- Closes a servo motor's rear; carries the rear bearing and resolver. IP54, 120 °C, 5,000 a year.
- Datum: front face z 0, rearward positive; shaft on axis, y up.
- Barrel: outline 109 × 106, bore 87.13, free 6 deep; 3 mm dowel at y −49, 4 deep; four M5 × 75 bolts on a 100 circle at 45°, threads starting at z −62.5, 1 mm bonded sealing washers, as their holes open into the chamber.
- End turns: 50.6 to 79.2 across, to z 10.5. Their plug, 17.5 × 6.8 plus a central latch 4 wide and 2.3 proud, passes rearward above the shaft, and so does their thermal switch's, 7.3 × 4.3.
- Bearing 40 × 12 from z −1, floating, 270 N radial; spring 2 mm high behind.
- Resolver: 52.4 rim, z 18 to 30, turnable; body 46. Cleats: M3 on a 60 circle at 30°, 150°, 270°, pads at z 26.
- Rotor: end plate 48 across, turning, to z −3. Shaft tail: to z 54.
- Terminal box: plane y 53; M4 at x ±17, z 9 and 34; cable openings 13 × 25 at z 22, 13 at z 38.
- Cover: M3 at x ±49.2, y ±28.5.

One piece has to join a spigot, a bearing hub, a bulkhead and a deep chamber. At 5,000 a year that suits a die casting in A380, with outer walls of 2.4 to 3 mm at the rim. The outside widens rearward at 0.8° and the chamber at 1.2°, so both halves of the die draw.

The spigot is turned to 87.1 and is 5.5 long, which stops it 0.5 short of the stator. It carries an O-ring. Its 81 mm mouth clears the end turns by 0.9 a side, and the hub reaches forward inside them, which saves length.

The bearing seat is 40.02, so the ring can slide. Behind it a land with a 32 mm opening backs the spring. The resolver's seat has 0.04 of play, enough to turn it.

A curved window, at least 9.6 wide, lets both plugs through the 3.5 mm bulkhead, one after the other. The bolts' washers sit at z 4, which leaves about 7 mm of full M5 thread engaged. Collars 1 mm high round the cover's screws stop the cover, so that a soft gasket isn't crushed.

The part in build123d (millimetres):

```python
"""Rear housing. The front face, the brief's z 0, lies at z = 108 here."""

import math
from functools import cache
from build123d import *

STOCK = 0.5
DRAFT_OUT, DRAFT_IN, DRAFT_POCKET = 1.5, 2, 3
CAST_R = 1.5
LEAD_IN = 0.5
HALF_WIDTH, HALF_HEIGHT = 54.5, 53
ARM_HALF = 36.6
FLANGE_W = 105
HOUSING_BACK = 108
FRONT_BORE = 91
REAR_BORE = 87
REAR_SPIGOT_L = 5.5
SPIGOT_PLAY, SPIGOT_WALL = 0.03, 3          # the play once the stator is shrunk in
BORE_GROWTH = 0.13                          # so far the stator opens the barrel's bores, which are given above as turned
FRONT_SPIGOT_D, REAR_SPIGOT_D = [bore + BORE_GROWTH - SPIGOT_PLAY for bore in (FRONT_BORE, REAR_BORE)]
REAR_ROOM = REAR_BORE - 2 * SPIGOT_WALL
O_GROOVE_W, O_GROOVE_DEPTH, O_GROOVE_AT = 2.1, 1.1, 1.8
TIE_CIRCLE = 100
TIE_HOLE = 5.6
DOWEL_D = 3
DOWEL_Y = -49
DOWEL_SEAT = 4.5
DOWEL_BOSS_D = 8
REAM_STOCK, REAM_ROOM = 0.2, 0.6
REAR_END = 163.5
REAR_DRAFT, REAR_CORE_DRAFT = 0.8, 1.2
REAR_LEDGE, REAR_FACET = 33.5, 58.2
REAR_WALL, FACET_WALL = 3, 2.4
TIE_SEAT = 112
BULKHEAD_FRONT, BULKHEAD_BACK = 121, 124.5
CUP_D, REAR_HUB_D, REAR_HUB_FRONT = 87, 47, 106.5
SPRING_LAND_D = 32
WINDOW_R, WINDOW_W, WINDOW_ARC = 34.1, 10, 30       # passes the winding's plugs
BOX_RIB_W, BOX_RIB_H = 8, 7
COVER_SCREW_X, COVER_SCREW_Y = 49.2, 28.5
COVER_BOSS_D = 9
GASKET_GAP = 1
STOP_D = 5
REAR_BEARING = (17, 40, 12, 24.4)
FLOAT_PLAY = 0.02
RESOLVER_AT = 126
RESOLVER_D = 52.4
RESOLVER_SHELL_D = 46
RESOLVER_RING_D, RESOLVER_RING_BACK, RESOLVER_PLAY = 56, 134, 0.04
CLEAT_SCREW_R, CLEAT_PAD_D = 30, 8
BOX_SCREWS = [(x, y) for x in (117, 142) for y in (-17, 17)]        # each is (z, x) in this program
POWER_WAY, SIGNAL_WAY, WAY_D = 130, 146, 13                         # both ways' z, and their width
POWER_WAY_STRETCH = 12                                              # oblong, to pass the winding's plug
PITCH = {3: 0.5, 4: 0.7, 5: 0.8, 6: 1}
COVER_THREAD_L = 7.5
CLEAT_THREAD_L = 7.5


def tan(degrees):
    return math.tan(math.radians(degrees))


def polar(radius, degrees):
    return radius * math.cos(math.radians(degrees)), radius * math.sin(math.radians(degrees))


TIE_BOLTS = [polar(TIE_CIRCLE / 2, 45 + 90 * k) for k in range(4)]
THIRDS = [30 + 120 * k for k in range(3)]
CLEAT_SCREWS = [polar(CLEAT_SCREW_R, a) for a in THIRDS]
COVER_SCREWS = [(sx * COVER_SCREW_X, sy * COVER_SCREW_Y) for sx, sy in ((1, 1), (-1, 1), (-1, -1), (1, -1))]
COVER_FRONT = REAR_END + GASKET_GAP
REAR_TOP = Plane((0, HALF_HEIGHT, 0), x_dir=(0, 0, 1), z_dir=(0, 1, 0))
LOW = (Align.CENTER, Align.CENTER, Align.MIN)
HIGH = (Align.CENTER, Align.CENTER, Align.MAX)


def level(z):
    return Plane.XY.offset(z)


def outline(corners, plane=Plane.XY):
    """A polygon; a corner (x, y, r) is rounded."""
    with BuildSketch(plane) as sketch:
        Polygon(*[c[:2] for c in corners], align=None)
        for r in sorted({c[2] for c in corners if len(c) == 3}):
            fillet([v for v in sketch.vertices() if any(c[2:] == (r,) and math.dist(c[:2], (v.X, v.Y)) < 1e-6 for c in corners)], r)
    return sketch.sketch


def half_section(corners):
    """The section (radius, z) of something round."""
    return outline(corners, Plane.XZ)


def four_ways(quarter):
    """A quarter's corners, mirrored about both axes."""
    half = quarter + [(-x, y, *r) for x, y, *r in reversed(quarter)]
    return half + [(-x, -y, *r) for x, y, *r in half]


def body_corners(ledge, facet, inset=0, rise=0, r=CAST_R):
    """The motor's cross-section, with its notched corners; rise lifts the top face."""
    w, h, arm, ledge, reach = HALF_WIDTH - inset, HALF_HEIGHT - inset, ARM_HALF - inset, ledge - inset, facet * math.sqrt(2)
    corners = four_ways([(w, ledge, r), (reach - ledge, ledge, r), (arm, reach - arm, r), (arm, h, r)])
    return [(x, y + rise * (y == h), r) for x, y, r in corners]


def blind_thread(d, length):
    """A tapped blind hole below z = 0: the thread, its run-out and the drill's point."""
    core, depth = (d - PITCH[d]) / 2, length + 1.5 * PITCH[d]
    with BuildPart() as hole:
        revolve(half_section([(0, 0), (0, -depth - core * tan(20)), (core, -depth), (core, -length), (d / 2, -length), (d / 2, 0)]), Axis.Z)
    return hole.part


def dowel_hole():
    """A reamed blind hole below z = 0, drilled a little deeper."""
    r, core, depth = DOWEL_D / 2, (DOWEL_D - REAM_STOCK) / 2, DOWEL_SEAT + REAM_ROOM
    with BuildPart() as hole:
        revolve(half_section([(0, 0), (0, -depth - core * tan(20)), (core, -depth), (core, -DOWEL_SEAT), (r, -DOWEL_SEAT), (r, 0)]), Axis.Z)
    return hole.part


def spigot_cut(seat, bore, d, length, way):
    """What is turned off round a spigot that stands on the face at seat; way: 1 rearward, -1 forward."""
    r, root, far = d / 2, bore / 2 - O_GROOVE_DEPTH, FLANGE_W
    steps = [(far, 0), (r, 0), (r, O_GROOVE_AT), (root, O_GROOVE_AT), (root, O_GROOVE_AT + O_GROOVE_W), (r, O_GROOVE_AT + O_GROOVE_W),
             (r, length - LEAD_IN), (r - LEAD_IN, length), (r - SPIGOT_WALL - 1, length), (r - SPIGOT_WALL - 1, length + 2), (far, length + 2)]
    return half_section([(radius, seat + way * z) for radius, z in steps])


def rear_room():
    """The rear housing's hollow at its rim, between the cover's bosses and the ribs that take the box's screws."""
    with BuildSketch() as room:
        Polygon(*[c[:2] for c in body_corners(REAR_LEDGE, REAR_FACET - FACET_WALL, REAR_WALL)], align=None)
        with Locations(*[(x + math.copysign(COVER_BOSS_D / 2, x), y + math.copysign(COVER_BOSS_D / 2, y)) for x, y in COVER_SCREWS]):
            RectangleRounded(2 * COVER_BOSS_D - 1, 2 * COVER_BOSS_D - 1, COVER_BOSS_D / 2 - 1, mode=Mode.SUBTRACT)
        with Locations(*{(y, HALF_HEIGHT) for _, y in BOX_SCREWS}):
            RectangleRounded(BOX_RIB_W - 1, 2 * BOX_RIB_H - 1, CAST_R, mode=Mode.SUBTRACT)
        fillet(sharp_corners(room.face()), CAST_R + 0.3)
    return room.sketch


def sharp_corners(face):
    """The vertices at which a face's edges meet at an angle."""
    edges = face.edges()
    ways = lambda v: [e.tangent_at(t) for e in edges for t in (0, 1) if (e @ t - Vector(v)).length < 1e-4]
    return [v for v in face.vertices() if abs(ways(v)[0].dot(ways(v)[1])) < 0.999]


@cache
def rear_casting():
    rim, face, nose = REAR_END, HOUSING_BACK - STOCK, HOUSING_BACK - REAR_SPIGOT_L - STOCK
    ring, hub = RESOLVER_RING_BACK + STOCK, REAR_HUB_FRONT - STOCK
    with BuildPart() as casting:
        extrude(outline(body_corners(REAR_LEDGE, REAR_FACET, rise=1), level(rim)), face - rim, taper=REAR_DRAFT)
        with BuildSketch(level(rim)):
            add(rear_room())
        extrude(amount=TIE_SEAT - rim, taper=REAR_CORE_DRAFT, mode=Mode.SUBTRACT)
        fillet(casting.edges().filter_by_position(Axis.Z, TIE_SEAT - 0.1, TIE_SEAT + 0.1), 0.5)
        # the cover's collars, and the boss that keeps the dowel's hole blind
        with BuildSketch(level(rim)):
            with Locations(*COVER_SCREWS):
                Circle(STOP_D / 2)
        extrude(amount=GASKET_GAP, taper=DRAFT_POCKET)
        with BuildSketch(level(TIE_SEAT)):
            with Locations((0, DOWEL_Y + DOWEL_D / 2)):
                Circle(DOWEL_BOSS_D / 2)
        extrude(amount=REAR_WALL, taper=DRAFT_POCKET)
        # spigot, the cup over the end turns, and the resolver's ring
        revolve(half_section([(0, nose), (REAR_SPIGOT_D / 2 + STOCK / 2, nose), (REAR_SPIGOT_D / 2 + STOCK, face, 0.8), (CUP_D / 2 + 2, face), (CUP_D / 2 + 2, TIE_SEAT),
                              (CUP_D / 2 + STOCK, TIE_SEAT, 0.8), (CUP_D / 2, BULKHEAD_BACK, CAST_R),
                              (RESOLVER_RING_D / 2 + STOCK, BULKHEAD_BACK, CAST_R / 2), (RESOLVER_RING_D / 2, ring), (0, ring)]), Axis.Z)
        with BuildSketch(level(BULKHEAD_BACK - 1)):
            with Locations(*CLEAT_SCREWS):
                Circle(CLEAT_PAD_D / 2 + (ring - BULKHEAD_BACK) * tan(DRAFT_IN))
        extrude(amount=ring - BULKHEAD_BACK + 1, taper=DRAFT_IN)
        # room for the end turns, round the bearing's hub
        revolve(half_section([(0, nose), (REAR_ROOM / 2, nose), (REAR_ROOM / 2 - (BULKHEAD_FRONT - nose) * tan(DRAFT_OUT), BULKHEAD_FRONT, CAST_R / 2),
                              (REAR_HUB_D / 2 + (BULKHEAD_FRONT - hub) * tan(DRAFT_IN), BULKHEAD_FRONT, CAST_R), (REAR_HUB_D / 2, hub), (0, hub)]), Axis.Z, mode=Mode.SUBTRACT)
        # cored seats and the leads' window
        seat, land, resolver, shell = REAR_BEARING[1] / 2 - STOCK / 2, SPRING_LAND_D / 2 - STOCK / 2, RESOLVER_D / 2 - STOCK / 2, RESOLVER_SHELL_D / 2
        revolve(half_section([(0, hub), (seat, hub), (seat - STOCK, BULKHEAD_FRONT - STOCK, 1), (land, BULKHEAD_FRONT - STOCK), (land - STOCK / 2, BULKHEAD_BACK),
                              (shell - STOCK / 2, BULKHEAD_BACK, 1), (shell, RESOLVER_AT + STOCK), (resolver - STOCK, RESOLVER_AT + STOCK, 1), (resolver, ring), (0, ring)]),
                Axis.Z, mode=Mode.SUBTRACT)
        with BuildSketch(level(BULKHEAD_FRONT)):
            with BuildLine():
                arc = CenterArc((0, 0), WINDOW_R, 90 - WINDOW_ARC / 2, WINDOW_ARC)
            SlotArc(arc, WINDOW_W)
        extrude(amount=BULKHEAD_BACK - BULKHEAD_FRONT, dir=(0, 0, 1), taper=DRAFT_POCKET, mode=Mode.SUBTRACT)
    return casting.part


def cable_ways():
    with BuildSketch() as ways:
        with Locations((POWER_WAY, 0)):
            SlotCenterToCenter(POWER_WAY_STRETCH, WAY_D, rotation=90)
        with Locations((SIGNAL_WAY, 0)):
            Circle(WAY_D / 2)
    return ways.sketch


seat, resolver, pads = (REAR_BEARING[1] + FLOAT_PLAY) / 2, (RESOLVER_D + RESOLVER_PLAY) / 2, CLEAT_SCREW_R + CLEAT_PAD_D / 2 + 1
with BuildPart() as housing:
    add(rear_casting())
    revolve(spigot_cut(HOUSING_BACK, REAR_BORE, REAR_SPIGOT_D, REAR_SPIGOT_L, -1), Axis.Z, mode=Mode.SUBTRACT)
    # bearing seat, spring land, resolver seat and the cleats' pads
    revolve(half_section([(0, REAR_HUB_FRONT - 1), (REAR_HUB_D / 2 + 1, REAR_HUB_FRONT - 1), (REAR_HUB_D / 2 + 1, REAR_HUB_FRONT), (seat + LEAD_IN, REAR_HUB_FRONT),
                          (seat, REAR_HUB_FRONT + LEAD_IN), (seat, BULKHEAD_FRONT), (SPRING_LAND_D / 2, BULKHEAD_FRONT), (SPRING_LAND_D / 2, RESOLVER_AT),
                          (resolver, RESOLVER_AT), (resolver, RESOLVER_RING_BACK - LEAD_IN), (resolver + LEAD_IN, RESOLVER_RING_BACK), (pads, RESOLVER_RING_BACK),
                          (pads, REAR_END), (0, REAR_END)]), Axis.Z, mode=Mode.SUBTRACT)
    with Locations(level(HOUSING_BACK)):
        with Locations(*TIE_BOLTS):
            Cylinder(TIE_HOLE / 2, TIE_SEAT - HOUSING_BACK, align=LOW, mode=Mode.SUBTRACT)
        with Locations((0, DOWEL_Y)):
            add(dowel_hole(), rotation=(180, 0, 0), mode=Mode.SUBTRACT)
    with Locations(level(RESOLVER_RING_BACK)), Locations(*CLEAT_SCREWS):
        add(blind_thread(3, CLEAT_THREAD_L), mode=Mode.SUBTRACT)
    with Locations(level(COVER_FRONT)), Locations(*COVER_SCREWS):
        add(blind_thread(3, COVER_THREAD_L), mode=Mode.SUBTRACT)
    # the box's pad, its screws and the two cable ways
    split(bisect_by=REAR_TOP, keep=Keep.BOTTOM)
    with Locations(REAR_TOP):
        with Locations(*BOX_SCREWS):
            Cylinder(2, BOX_RIB_H + 1, align=HIGH, mode=Mode.SUBTRACT)
    with BuildSketch(REAR_TOP):
        add(cable_ways())
    extrude(amount=-2 * REAR_WALL, mode=Mode.SUBTRACT)

result = housing.part
```
